This collet carries an M8 tap (6.2 mm shank, square 5 x 8 mm) in a quick-change chuck, under 8 N m, 300 N either way and 20 bar of coolant, 2,000 a year. Its seat meets a socket face of 25 mm with a 19 mm cup, 21.7 mm deep, whose mouth is 22.4 mm wide with two opposite slots 12.1 mm wide and 5 deep; three 6.5 mm balls, 16 mm up the cup and 11.34 mm off the axis, lock it, and a 9.03 x 5.5 mm seal bush is pressed in flush at the top. In its nose slides a release bush, 14.78 mm across and 11.5 mm long with an 18.5 x 2.4 mm flange, pressed 1 mm to free the tap, with three 4.5 mm grip balls 6 mm from its face, a 0.8 mm snap ring at 10.25 mm and a spring behind; a 6x1 O-ring seals the shank.

The tap's square turns it, and the shank's shoulder seats at the square's mouth. The square is broached through the plug, whose 7.5 mm bore clears its 7.2 mm corners. The seal bush is separate for that reason.

An 8° cone in the nose wedges the grip balls on the shank, and a pull tightens them, though 300 N dents the cone. It widens inward to 15.4 mm, which frees the balls after 1 mm of press. Behind it a 15.8 mm recess lets the snap ring open, and a 30° lead-in closes the ring on its way there.

The lock groove has a 3.5 mm radius, a little over the ball's, and is set 0.16 mm toward the seat. The balls therefore bear on its rear flank and draw the collet home.

The collet is turned from 16MnCr5, milled, broached, carburised and nickel plated, then ground at the fits, groove and cone. The 34 mm collar is there to pull on.

The model, in CadQuery:

```python
"""Collet."""

from math import cos, radians, sin, sqrt, tan
import cadquery as cq

RELIEF = 0.6
RELIEF_W = 1
PLAY = 0.01
LOCK_BALL = 6.5
LOCK_Z = 16
LAND_D, LAND_ANGLE, FLANK_ANGLE, LOCK_GROOVE_R = 29.2, 4, 40, 3.5
LOCK_R = LAND_D / 2 - LOCK_BALL / 2 / cos(radians(LAND_ANGLE))
LOCK_GROOVE_Z = LOCK_Z - (LOCK_GROOVE_R - LOCK_BALL / 2) * sin(radians(FLANK_ANGLE))
LOCK_GROOVE_D = 2 * (LOCK_R + (LOCK_GROOVE_R - LOCK_BALL / 2) * cos(radians(FLANK_ANGLE)) - LOCK_GROOVE_R)
SHANK_D = 6.2
PLUG_D, PLUG_L, PLUG_CHAMFER, PLUG_BORE = 19, 21.5, 0.8, 7.5  # size 1 quick-change plug
LUG_W, LUG_D, LUG_H, HUB_D, LUG_R = 12, 26.6, 4.5, 19.5, 3
STEP_D, STEP_END, STEP_CHAMFER = 31, -16.7, 1.2
COLLAR_D, COLLAR_TOP, COLLAR_END, COLLAR_R = 34, -1.2, -14.6, 0.6
NICK_D, NICK_W, BEAD_D, BEAD_END = 26, 0.5, 27.8, -18.8
NOSE_D, NOSE_END, NOSE_CHAMFER, COVE_R = 20.5, -41, 1, 6
COVE_END = BEAD_END - sqrt(COVE_R**2 - (COVE_R - (BEAD_D - NOSE_D) / 2) ** 2)
SQUARE_Z, SQUARE_DEPTH, SQUARE_HOLE, SQUARE_PILOT = -28, 7.5, 5.1, 5.2
SQUARE_RELIEF_D, SQUARE_RELIEF_W = 7.5, 0.8  # run-out for the broach's corners and the guide's wheel
GUIDE_D, GUIDE_END = SHANK_D + PLAY, -31.8  # bore for the tap's shank, in collet and bush
TAP_SEAL_Z = -30.3
TAP_GROOVE_D = 7.8
TAP_GROOVE_W = 1.3
SEAL_BUSH_D = 9
SEAL_BUSH_L = 5.5
SEAL_BUSH_Z = PLUG_L - SEAL_BUSH_L
BUSH_D = 14.8
BUSH_FLANGE_T = 2.4
BUSH_TRAVEL = 1
BUSH_Z = NOSE_END - BUSH_TRAVEL - BUSH_FLANGE_T
GRIP_BALL = 4.5
GRIP_Z = 6
CONE_ANGLE, CONE_TOP, CONE_RUNOUT = 8, -37.6, 1  # the self-locking wedge round the grip balls
GRIP_BITE = 0.02  # the wedged balls hold by denting the shank slightly, and are drawn into it
GRIP_R = (SHANK_D + GRIP_BALL) / 2 - GRIP_BITE
CONE_Z = BUSH_Z + GRIP_Z - (GRIP_R + GRIP_BALL / 2 / cos(radians(CONE_ANGLE)) - BUSH_D / 2) / tan(radians(CONE_ANGLE))
CONE_D = BUSH_D + 2 * (CONE_TOP - CONE_Z) * tan(radians(CONE_ANGLE))
NOSE_LEAD, RING_LEAD_ANGLE, RECESS_D, RECESS_Z = 0.6, 30, 15.8, -35.5
RING_LEAD_END = CONE_TOP + CONE_RUNOUT + (CONE_D - BUSH_D) / 2 / tan(radians(RING_LEAD_ANGLE))
RECESS_RAMP = (RECESS_D - BUSH_D) / 2


def turned(*corners):
    """Revolves a half section of corners (diameter, z)."""
    section = cq.Workplane("XZ").polyline([(d / 2, z) for d, z in corners]).close()
    return section.revolve(360, (0, 0), (0, 1))


def disc(d, z, height):
    return cq.Workplane("XY", origin=(0, 0, z)).circle(d / 2).extrude(height)


def round_groove(root_d, z, r):
    return cq.Workplane("XZ").moveTo(root_d / 2 + r, z).circle(r).revolve(360, (0, 0), (0, 1))


def square_groove(root_d, z, width):
    return disc(root_d, z - width / 2, width)


plug, nick = PLUG_D - PLAY, STEP_END - NICK_W

# collar
collet = turned(
    (0, 0), (STEP_D, 0), (STEP_D, STEP_END + STEP_CHAMFER), (STEP_D - 2 * STEP_CHAMFER, STEP_END),
    (NICK_D, STEP_END), (NICK_D, nick), (BEAD_D, nick), (BEAD_D, BEAD_END), (0, BEAD_END),
).union(disc(COLLAR_D, COLLAR_END, COLLAR_TOP - COLLAR_END).edges("%CIRCLE").fillet(COLLAR_R))

# coved nose
nose = (
    cq.Workplane("XZ")
    .moveTo(0, BEAD_END)
    .lineTo(0, NOSE_END)
    .lineTo(NOSE_D / 2 - NOSE_CHAMFER, NOSE_END)
    .lineTo(NOSE_D / 2, NOSE_END + NOSE_CHAMFER)
    .lineTo(NOSE_D / 2, COVE_END)
    .tangentArcPoint((BEAD_D / 2, BEAD_END), relative=False)
    .close()
    .revolve(360, (0, 0), (0, 1))
)

# lugs
lugs = (
    disc(LUG_D, 0, LUG_H)
    .intersect(cq.Workplane("XY").rect(2 * LUG_D, LUG_W).extrude(LUG_H))
    .union(disc(HUB_D, 0, LUG_H))
    .edges("|Z")
    .edges(cq.selectors.BoxSelector((-HUB_D / 2, -HUB_D / 2, 0), (HUB_D / 2, HUB_D / 2, LUG_H)))
    .fillet(LUG_R)
)
collet = collet.union(nose).union(lugs)

# plug with the lock groove
collet = collet.union(
    turned((0, 0), (plug, 0), (plug, PLUG_L - PLUG_CHAMFER), (plug - 2 * PLUG_CHAMFER, PLUG_L), (0, PLUG_L))
).cut(round_groove(LOCK_GROOVE_D, LOCK_GROOVE_Z, LOCK_GROOVE_R))

# bush guide with its cone and the ring's recess, shank guide, square and coolant bore
guide = turned(
    (0, NOSE_END), (BUSH_D + 2 * NOSE_LEAD, NOSE_END), (BUSH_D, NOSE_END + NOSE_LEAD), (BUSH_D, CONE_Z),
    (CONE_D, CONE_TOP), (CONE_D, CONE_TOP + CONE_RUNOUT), (BUSH_D, RING_LEAD_END), (BUSH_D, RECESS_Z),
    (RECESS_D, RECESS_Z + RECESS_RAMP), (RECESS_D, GUIDE_END), (GUIDE_D, GUIDE_END), (GUIDE_D, SQUARE_Z),
    (0, SQUARE_Z),
)
square = cq.Workplane("XY", origin=(0, 0, SQUARE_Z)).rect(SQUARE_HOLE, SQUARE_HOLE).extrude(SQUARE_DEPTH)
collet = (
    collet.cut(guide)
    .cut(square_groove(TAP_GROOVE_D, TAP_SEAL_Z, TAP_GROOVE_W))
    .cut(square_groove(SQUARE_RELIEF_D, SQUARE_Z - SQUARE_RELIEF_W / 2, SQUARE_RELIEF_W))
    .cut(square.union(disc(SQUARE_PILOT, SQUARE_Z, SQUARE_DEPTH)))
    .faces(">Z")
    .workplane(origin=(0, 0, PLUG_L))
    .cboreHole(PLUG_BORE, SEAL_BUSH_D, SEAL_BUSH_L, PLUG_L - SQUARE_Z - SQUARE_DEPTH)
    .cut(square_groove(SEAL_BUSH_D + RELIEF, SEAL_BUSH_Z + RELIEF_W / 2, RELIEF_W))
)

result = collet
```
